- Closes the front of a one-seat cabin between footwell and nose.
- Datum: the floor's top face, on the centreline, at the rear face of the front cross beams.
- Two beams offer flat faces to it, at heights of 241 to 301 mm and 456 to 486 mm.
- The floor sheet begins 53.5 mm behind those faces.
- The side posts' inner faces stand 342 mm from the centreline at the floor, and 367 mm at the upper beam's top.
- A 20 mm steering column passes through on the centreline, 412 mm up, rising rearward at 34 degrees.
- An edge grommet for a 38 mm hole, with a 35 mm opening for cables and brake hoses, sits 200 mm to the left, 376 mm up.
- A 110 g horn with an M6 thread hangs in front, 120 mm to the right, 386 mm up.
- Feet push on pedals, not on this wall. Damp on the nose side.
- 100 a year.

Nothing pushes on this wall, and two beams back it, so 0.8 mm sheet is enough and weighs about 0.8 kg. It is 5052, which bends well, cut by laser and bent once.

The upright lies against the beams' rear faces and is bonded there. At the bottom it turns rearward in a 65 mm foot, which bridges the gap to the floor sheet and laps it by 12 mm. One piece therefore closes both wall and gap. The sides follow the posts, from 676 mm wide at the foot to 731 mm at the top, and leave at least 2 mm to each post.

Cut square, the sloping column measures 20 / cos 34° = 24 mm in height. Its slot is 28 mm wide and 38 mm high, which leaves 4 mm at the sides and about 7 mm above and below. The grommet's hole is 38 mm, the horn's 6.6 mm.

The sheet alone would let the damp in at three places: slits of 2 to 5 mm along both sides, a ring of 4 to 7 mm round the column, and the grommet round its cables. So the slits, the foot's included, are filled with elastic polyurethane, which is pressed in until it grips the frame, and wiped off the posts' rear faces, where the door hinges sit. A rubber boot closes the ring. Its flange of 48 x 58 mm is bonded to the wall on the cabin side and laps the slot by 10 mm all round; its lip, 19 mm wide when free, grips the 20 mm column, which turns in it on silicone grease. The boot is slipped over the column's upper end before the dash and the steering wheel go on. The grommet is packed with sealing putty once its cables and hoses are in.

The part in CadQuery (millimetres):

```python
"""Firewall, in the vehicle's place: x points to the tail, y to the right, z up. The brief's datum lies at x = -697.5, y = 0, z = 314."""

import math
import cadquery as cq

sin = lambda degrees: math.sin(math.radians(degrees))
cos = lambda degrees: math.cos(math.radians(degrees))
tan = lambda degrees: math.tan(math.radians(degrees))
HALF = 400
WAIST = 810
LEAN_UP, LEAN_DOWN = 8.7, 3                         # the sides lean in above and below the waist
SKIN = 2
POST = (30, 30, 1.5)
TUBE_INSIDE = SKIN + POST[0]
FRONT_POST_X = -712.5
FLOOR_Z = 312.5
DASH_Z = 785
FLOOR = 1.5
FLOOR_HALF = 338
FLOOR_START = -644
FRONT_AXLE_X = -1085
TIE_AT = (125, 255, -110)
RACK_X = FRONT_AXLE_X + TIE_AT[0]
RACK_Z = 522
COLUMN_ANGLE = 34
HORN_AT = (120, 700)
CLEAR = {3: 3.4, 4: 4.5, 5: 5.5, 6: 6.6, 8: 9, 10: 11}


def side(z, depth=0, lean=None):
    """Half the width at height z, of a face that lies depth inside the skin."""
    lean = lean or (LEAN_UP if z >= WAIST else -LEAN_DOWN)
    return HALF - (z - WAIST) * tan(lean) - depth / cos(lean)


SCUTTLE_Z = DASH_Z + POST[0] / 2
PINION_AT = (RACK_X - 22 * sin(COLUMN_ANGLE), 0, RACK_Z + 22 * cos(COLUMN_ANGLE))
FLOOR_TOP = FLOOR_Z + FLOOR
FIREWALL_X, FIREWALL_SHEET = FRONT_POST_X + POST[0] / 2, 0.8
BEND_RADIUS = 1.5                                   # the inner radius
column_z = lambda x: PINION_AT[2] + (x - PINION_AT[0]) * tan(COLUMN_ANGLE)
FIREWALL_PORT = (-200, 690)
ROUND_PORT = (38, 38, 19)

low, high = FLOOR_HALF, side(SCUTTLE_Z, TUBE_INSIDE + 2)      # elastic polyurethane fills the slits at the sides
back, top = FIREWALL_X + FIREWALL_SHEET, FLOOR_TOP + FIREWALL_SHEET

sheet = (
    cq.Workplane("XZ")
    .polyline([
        (FIREWALL_X, SCUTTLE_Z - 1),
        (FIREWALL_X, FLOOR_TOP),
        (FLOOR_START + 12, FLOOR_TOP),
        (FLOOR_START + 12, top),
        (back, top),
        (back, SCUTTLE_Z - 1),
    ])
    .close()
    .extrude(HALF, both=True)
    .edges(cq.selectors.NearestToPointSelector((back, 0, top)))
    .fillet(BEND_RADIUS)
    .edges(cq.selectors.NearestToPointSelector((FIREWALL_X, 0, FLOOR_TOP)))
    .fillet(BEND_RADIUS + FIREWALL_SHEET)
)

front_view = (
    cq.Workplane("YZ")
    .polyline([
        (-low, FLOOR_Z),
        (low, FLOOR_Z),
        (low, FLOOR_Z + 20),
        (high, SCUTTLE_Z),
        (-high, SCUTTLE_Z),
        (-low, FLOOR_Z + 20),
    ])
    .close()
    .extrude(-1000)
)

openings = (
    cq.Workplane("YZ", origin=(FIREWALL_X, 0, 0))
    .moveTo(0, column_z(FIREWALL_X))
    .slot2D(38, 28, 90)                             # the column's rubber boot is bonded over it
    .moveTo(*FIREWALL_PORT)
    .circle(ROUND_PORT[2])
    .moveTo(*HORN_AT)
    .circle(CLEAR[6] / 2)
    .extrude(FIREWALL_SHEET)
)

result = sheet.intersect(front_view).cut(openings)
```
